- A telescoping head leaves a gap at its front, just below the cabinet's rim, when it is raised. This piece closes it, so nobody looks or reaches into the works.
- Datum: underside of the head's lid, and the head's front plane.
- Rails: outer faces 280 mm apart, front edges 6 mm back. M3 threads in those faces, 14 mm back, at 732 and 800 mm below the lid.
- Screen panel: ends 719 mm below the lid, flush with the front plane.
- Cabinet walls: 289.6 mm apart; the piece slides between them.
- Cabinet front: 1.5 mm sheet, 246 mm wide outside, its inner face 110.5 mm ahead of the front plane. The mouth between is open when the head is raised; stowed, it takes the camera.
- Stowed, a cable loop passes 832 mm below the lid.
- Raised, the rim is 710 mm below the lid.
- Load: a finger's push.
- 100 a year.

Only a light skin is needed, so I use 1 mm aluminium with a return folded on each side. The returns reach 20 mm back, lie on the rails and take two M3 screws each; they also stiffen the front face.

The width is 282 mm, leaving 3.8 mm to each cabinet wall, enough for the button heads to pass.

The top edge starts 0.5 mm under the screen panel, so the two don't rub. The piece is 92.5 mm tall and ends 812 mm below the lid. That stays 20 mm above the cable loop when stowed, but it doesn't shut off the works. Raised, the bottom edge hangs only 102 mm below the rim, behind a mouth 110.5 mm deep: a look steeper than 43° passes under it, and so does a hand. A longer apron can't cure this, as it would meet the loop within 20 mm. So the mouth needs a cover of its own, which I ask of the cabinet front's designer: a lift-off plate of 1.5 mm sheet, 246 mm wide and 110 mm deep, with 10 mm tabs folded down inside the cabinet front, two along its front edge and one in the front half of each side. Each tab is cut free at both ends and folded 2 mm in from the plate's edge, which stays flat between the tabs. There the plate lies on the front's top edges while the head is up, and comes off before the head goes down. The speakerphone's ring juts out 13 mm over the mouth, 7 mm above the rim, so the plate's back edge goes in under it first, and then the front is lowered. With the plate on, slits of 2 mm behind it and 11 mm beside it are left, too narrow for a hand, and the apron stands behind them. With the plate off, the mouth is open to looks and hands.

It is laser-cut and folded. Black powder coating makes the depth of the mouth hard to see, which bare metal would light up.

The model, in FreeCAD:

```python
"""Apron."""

import FreeCAD as App
import Part
from FreeCAD import Vector

SIDES = (-1, 1)
CLEAR = {3: 3.4, 4: 4.5, 5: 5.5, 8: 8.5}  # clearance holes

RAIL_X = 140
FASCIA_T = 1
FASCIA_H = 719
FASCIA_RETURN = 20
APRON_Z = (-FASCIA_H - 0.5, -812)  # the black sheet that shuts the head inside the cabinet's mouth
APRON_SCREWS = [(Vector(s * (RAIL_X + FASCIA_T), 14, z), Vector(s, 0, 0)) for s in SIDES for z in (-732, -800)]


def holes(shape, seats, d, depth):
    """Holes that go in from these seats."""
    return shape.cut([Part.makeCylinder(d / 2, depth, point, -way) for point, way in seats])


def rounded_box(x, y0, y1, r):
    """A box as high as the apron, with its two upright edges at y0 rounded."""
    top, bottom = APRON_Z
    box = Part.makeBox(2 * x, y1 - y0, top - bottom, Vector(-x, y0, bottom))
    edges = [e for e in box.Edges if e.BoundBox.ZLength > 1 and abs(e.CenterOfMass.y - y0) < 0.01]
    return box.makeFillet(r, edges)


# the inside radius of the folds is one thickness
outside = rounded_box(RAIL_X + FASCIA_T, 0, FASCIA_RETURN, 2 * FASCIA_T)
inside = rounded_box(RAIL_X, FASCIA_T, FASCIA_RETURN + 1, FASCIA_T)
apron = outside.cut(inside)
apron = holes(apron, APRON_SCREWS, CLEAR[3], FASCIA_T)

result = apron
Part.show(result)
```
